This is the last arm of a sack manipulator. Measure from its pivot. The pivot is a 20 mm pin in a fork 50.8 mm wide; a bushed sleeve 31.75 mm across goes through your part there, with 1.25 mm flanges on each side. At 1,004 mm, two welded lugs underneath take the lifting cylinder. At 2,000 mm a rod end with a head 38 mm across hangs on a cross pin, held by two side plates welded to your part. It stays plumb while the boom swings from 38° below level to 15° above.

The tip carries 785 N in work, of which the sack is 490 N, and 1,770 N under proof load. Expect 1.25 million lifts. The arm's own weight costs lifting force, so keep it light. 300 a year.

Bending peaks at the lugs, 996 mm from the load, and the fork limits the width to about 48 mm. A square tube of 47.6 × 4.76 mm fits. With a section modulus of 9,790 mm³ it sees 80 MPa in work and 180 MPa at proof, against 355 MPa for S355. A 38 mm tube of the same wall would see 310 MPa at proof, and 84 MPa from the sack alone at the lugs' welds, where this one sees 49 MPa.

The tube is sawn square to 2,002 mm and weighs about 12 kg. It starts 30 mm behind the pivot, so there is metal all round the sleeve's hole, which is drilled through both side walls at 31.75 mm. It stops 28 mm short of the tip pin, which leaves 9 mm round the rod end's head. Lugs and side plates are welded on, so they need no more holes.

CAD program (CadQuery, mm):

```python
"""Boom. x runs from the tube's rear end toward the tip; the pivot is at x = 30."""

import cadquery as cq

THIN = 4.76
TUBE_CORNER = 1.5  # outside radius of box tube, in walls
BOOM_LENGTH, BOOM_SIZE, BOOM_TAIL, BOOM_SHORT = 2000, 47.625, 30, 28
BOOM_SLEEVE_D = 31.75

length = BOOM_TAIL + BOOM_LENGTH - BOOM_SHORT
corner = TUBE_CORNER * THIN
bore_size = BOOM_SIZE - 2 * THIN

bore = (
    cq.Workplane("YZ")
    .rect(bore_size, bore_size)
    .extrude(length)
    .edges("|X")
    .fillet(corner - THIN)
)
sleeve_hole = (
    cq.Workplane("XZ", origin=(BOOM_TAIL, 0, 0))
    .circle(BOOM_SLEEVE_D / 2)
    .extrude(BOOM_SIZE, both=True)
)

result = (
    cq.Workplane("YZ")
    .rect(BOOM_SIZE, BOOM_SIZE)
    .extrude(length)
    .edges("|X")
    .fillet(corner)
    .cut(bore)
    .cut(sleeve_hole)
)
```
